- Needed: 500,000 a year, for a socket that snaps onto a 35 mm rail.
- Job: catch the rail's lower lip, hold it without rattle, and let go when a 4 mm screwdriver pulls it down.
- Datum, mm: y from the socket's lower end, z from its rear, x from mid-plane.
- Rail lip: edge at y 20.7, from z 2.5 to 3.5. It arrives from the rear and must push the part aside by itself.
- Channel in the base: 8.7 wide, roof at z 3.5. Between z 1.1 and the roof it widens to 11, up to y 19. Below z 1.1, lips 4.5 long at y 5.5 and 15.7 narrow it to 8.7.
- A wall at y 0.9 closes the wider part of the channel; the 8.7 width runs out through it.
- Spring: 3 in diameter, axis at z 3.4, from y 7 to 17.5. Its front half lies in a slot in the channel's roof, 3.2 wide from y 7 to 18, and bears on the slot's lower end. It pushes toward the rail with 3.54 N, rising 1.42 N per mm.
- Temperature -40 to 70 °C.

This is a slider under a light spring, so I use acetal, which runs well on polyamide. It is a straight-pull moulding.

At its stop the nose ends at y 22.2, 1.5 mm behind the lip's edge. Its rear ramp, at about 43°, lets the lip push it back. Its holding face slopes at 20°: at the end of the stroke it would stand 0.2 mm into a sharp-edged lip, so it wedges there first and takes up the play.

Wings 10.6 mm wide run in front of the base's lips, from y 3.1 to 19. The channel's end stops them at rest and the wall at y 0.9 after 2.2 mm. The nose then stands at y 20.0, clear of the rail by 0.7 mm, and the pull is 3.54 + 2.2 x 1.42 = 6.7 N.

A tab projects 3.2 mm below the socket, with a 5.2 x 1.5 mm slot for the screwdriver. A groove holds the spring, and the thick places are cored.

CAD program (OpenSCAD, mm):

```openscad
// Rail latch.

$fn = 96;

DRAFT = 0.5;
PLAY = 0.1;
HALF = 7.8;
END_WALL = 0.9;
RAIL_Y = 38;
RAIL_RECESS = 35.4;
RAIL_FLOOR = 3.5;
RAIL_SLOT = 1.2;
RAIL_LOW = RAIL_Y - RAIL_RECESS / 2;
CATCH_Z = RAIL_FLOOR - RAIL_SLOT;
BASE_TOP = 5;
BASE_WALL = 1.2;
LATCH_HALF = 4.15;
LATCH_TAB = 3.2;
LATCH_TRAVEL = 2.2;
LATCH_Z = [0.2, 3.35];
NOSE_REACH = 1.9;  // the nose is a wedge: the spring presses the rail on the recess's floor
NOSE_Z = CATCH_Z - PLAY;
RAMP_TOP = CATCH_Z - 0.4;
TAB_TOP = 4.5;
TAB_SLOT = [-2.6, 2.6, -1.9, -0.4];  // takes a 4 mm screwdriver
WING_HALF = 5.3;
WING_Y = [END_WALL + LATCH_TRAVEL, 19];
WING_Z = 1.2;
SPRING_D = 3;
SPRING_FITTED = 10.5;
SPRING_Y = 7;
SPRING_Z = 3.4;
SPRING_ROOM = SPRING_D / 2 + PLAY;
SPRING_SLACK = 0.5;
LATCH_CORING = [2.4, 3.5];
eps = 0.01;

// A block of these sizes at z0, which narrows by the draft toward z1.
module drafted(x0, x1, y0, y1, z0, z1) {
    size = [x1 - x0, y1 - y0];
    length = abs(z1 - z0);
    inset = 2 * length * tan(DRAFT);
    translate([(x0 + x1) / 2, (y0 + y1) / 2, z0])
        mirror([0, 0, z1 < z0 ? 1 : 0])
            linear_extrude(height = length, scale = [1 - inset / size[0], 1 - inset / size[1]])
                square(size, center = true);
}

// A plain block between these faces.
module box(x0, x1, y0, y1, z0, z1) {
    translate([x0, y0, z0]) cube([x1 - x0, y1 - y0, z1 - z0]);
}

module both_sides() {
    children();
    mirror([1, 0, 0]) children();
}

back = LATCH_Z[0];
front = LATCH_Z[1];
nose = RAIL_LOW + NOSE_REACH;
floor_z = SPRING_Z - SPRING_ROOM;
y0 = SPRING_Y - SPRING_SLACK;
y1 = SPRING_Y + SPRING_FITTED;

module body() {
    intersection() {
        rotate([90, 0, 90])
            linear_extrude(height = 2 * HALF, center = true)
                polygon([
                    [-LATCH_TAB - 1, back], [RAIL_LOW + PLAY, back],
                    [nose, RAMP_TOP], [nose, NOSE_Z], [WING_Y[1], front],
                    [2 - LATCH_TAB, front], [1 - LATCH_TAB, TAB_TOP], [-LATCH_TAB - 1, TAB_TOP]
                ]);
        // Widest at the top of the ramp, drafted toward the back and the front
        hull()
            for (z = [0, BASE_TOP])
                drafted(-LATCH_HALF, LATCH_HALF, -LATCH_TAB, RAIL_Y, RAMP_TOP, z);
    }
}

difference() {
    union() {
        body();
        both_sides()
            box(LATCH_HALF - PLAY, WING_HALF, WING_Y[0], WING_Y[1], WING_Z, front);
    }

    // Spring groove, screwdriver slot and coring
    box(-SPRING_ROOM, SPRING_ROOM, y0, y1, floor_z, front + eps);
    drafted(TAB_SLOT[0], TAB_SLOT[1], TAB_SLOT[2], TAB_SLOT[3], TAB_TOP, 0);
    for (ends = [[END_WALL, y0 - BASE_WALL], [y1 + BASE_WALL, RAIL_LOW]])
        box(-LATCH_CORING[1], LATCH_CORING[1], ends[0], ends[1], floor_z, front + eps);
    both_sides()
        box(LATCH_CORING[0], LATCH_CORING[1], y0, y1, floor_z, front + eps);
}
```
